- Turns the drive of a toy's arms through a right angle, from an upright pinion to a level crank shaft, 3:1 down.
- Datum: the point where the two axes cross.
- Pinion: nylon, 10 teeth, module 0.5, 20 degrees, shift +0.4, tip diameter 6.1 mm. It ends 5.3 mm below the crank axis and reaches down to 9.0 mm below it.
- Crank shaft: 2 mm steel, knurled, with a 3.6 mm collar whose face lies 3.17 mm to the side of the datum.
- The gearbox wall is 11.2 mm to that same side. Room round the shaft: radius 9.2 mm.
- 56 rpm; a clutch limits the crank to 85 mN m.
- 100,000 a year, greased.

A bevel pair would need both gears set exactly along their axes. A crown wheel runs with a plain spur pinion, which may shift along its own axis, so 30 face teeth are the choice.

They stand on a disc of 17.4 mm, between 7.2 and 8.6 mm radius, where the pinion covers them fully. Their flanks follow the rack that the pinion asks for at each radius, except near the inner end, where it asks for 12 degrees and they lean 17. At the clutch's limit a tooth carries 85 / 7.9 = 11 N, roughly 23 MPa at its root, which acetal stands.

The mesh pushes the wheel away from the pinion. A 4.6 mm hub therefore reaches to 11.05 mm, 0.15 mm short of the gearbox wall, which takes the thrust. The toothed face stops on the shaft's collar, so pressing sets the mesh without a gauge. The bore of 1.92 mm grips the knurl and has a lead-in at each end. Moulding gives the awkward tooth form at no extra cost per piece.

The part in CadQuery (millimetres):

```python
"""Crank crown. The origin is the datum; z runs along the level crank shaft, toward the gearbox wall."""

import math
import cadquery as cq

PIN_DRAFT = 0.6
MODULE, SHIFT, BACKLASH = 0.5, 0.4, 0.06
PINION_T = 10
CROWN_T = 30
PRESS_FIT = 1.92
CRANK_CROWN_SPAN = (-0.3, 1.1)
BOX_W = 12.8
BOX_WALL = 1.6


def cos(degrees):
    return math.cos(math.radians(degrees))


def tan(degrees):
    return math.tan(math.radians(degrees))


def across(half):
    """An outline from its half: each point and its mirror image across the second axis."""
    return [*half, *[(-x, y) for x, y in reversed(half)]]


def involute(degrees):
    return tan(degrees) - math.radians(degrees)


def gear_sizes(teeth):
    """Pitch, base, root and tip radius of a pinion, which is shifted out."""
    r = MODULE * teeth / 2
    return r, r * cos(20), r + MODULE * (SHIFT - 1.25), r + MODULE * 1.1


def half_tooth(teeth, radius):
    """Half the angle that a tooth takes up at that radius, in degrees."""
    r, base_r, _, _ = gear_sizes(teeth)
    thick = MODULE * (math.pi / 2 + 2 * tan(20) * SHIFT) - BACKLASH
    return math.degrees(thick / (2 * r) + involute(20) - involute(math.degrees(math.acos(min(base_r / radius, 1)))))


def crown_teeth(teeth, pinion, phase, span):
    """Face teeth about z for a pinion whose axis lies in z = 0; each section is the rack that the pinion asks at that radius, but its flanks lean at least 17 degrees."""
    _, base_r, root, tip = gear_sizes(pinion)
    sections = []
    for radius in [MODULE * teeth / 2 + off for off in span]:
        rolling = radius * pinion / teeth
        lean = max(tan(math.degrees(math.acos(base_r / rolling))), tan(17))
        half = math.pi * radius / teeth - rolling * math.radians(half_tooth(pinion, rolling)) - BACKLASH
        top = max(root + 0.3, rolling - (half - 0.1) / lean)
        sections.append((radius, across([(half + (tip + 0.2 - rolling) * lean, tip + 0.2), (half + (top - rolling) * lean, top)])))
    (inner, inner_points), (outer, outer_points) = sections
    tooth = (
        cq.Workplane("YZ", origin=(inner, 0, 0))
        .polyline(inner_points).close()
        .workplane(offset=outer - inner)
        .polyline(outer_points).close()
        .loft(ruled=True)
    )
    return [tooth.rotate((0, 0, 0), (0, 0, 1), 360 * (k + phase) / teeth) for k in range(teeth)]


def crown_face(pinion):
    """How far a crown's disc stands off its pinion's axis."""
    return gear_sizes(pinion)[3] + 0.12


def crown_disc(teeth, span):
    return MODULE * teeth + 2 * span[1] + 0.2


teeth = CROWN_T
pinion = PINION_T
phase = 0.5
hub_end = BOX_W - BOX_WALL - 0.15
span = CRANK_CROWN_SPAN

face = crown_face(pinion)
back = face + 1.5
disc_r = crown_disc(teeth, span) / 2
hub_r = 4.6 / 2
bore_r = PRESS_FIT / 2

# disc and hub, with a lead-in at each end of the bore
gear = (
    cq.Workplane("XZ")
    .polyline([
        (bore_r + 0.3, face),
        (disc_r, face),
        (disc_r - (back - face) * tan(PIN_DRAFT), back),
        (hub_r, back),
        (hub_r - (hub_end - back) * tan(PIN_DRAFT), hub_end),
        (bore_r + 0.3, hub_end),
        (bore_r, hub_end - 0.3),
        (bore_r, face + 0.3),
    ])
    .close()
    .revolve(360, (0, 0, 0), (0, 1, 0))
)
for tooth in crown_teeth(teeth, pinion, phase, span):
    gear = gear.union(tooth)

result = gear
```
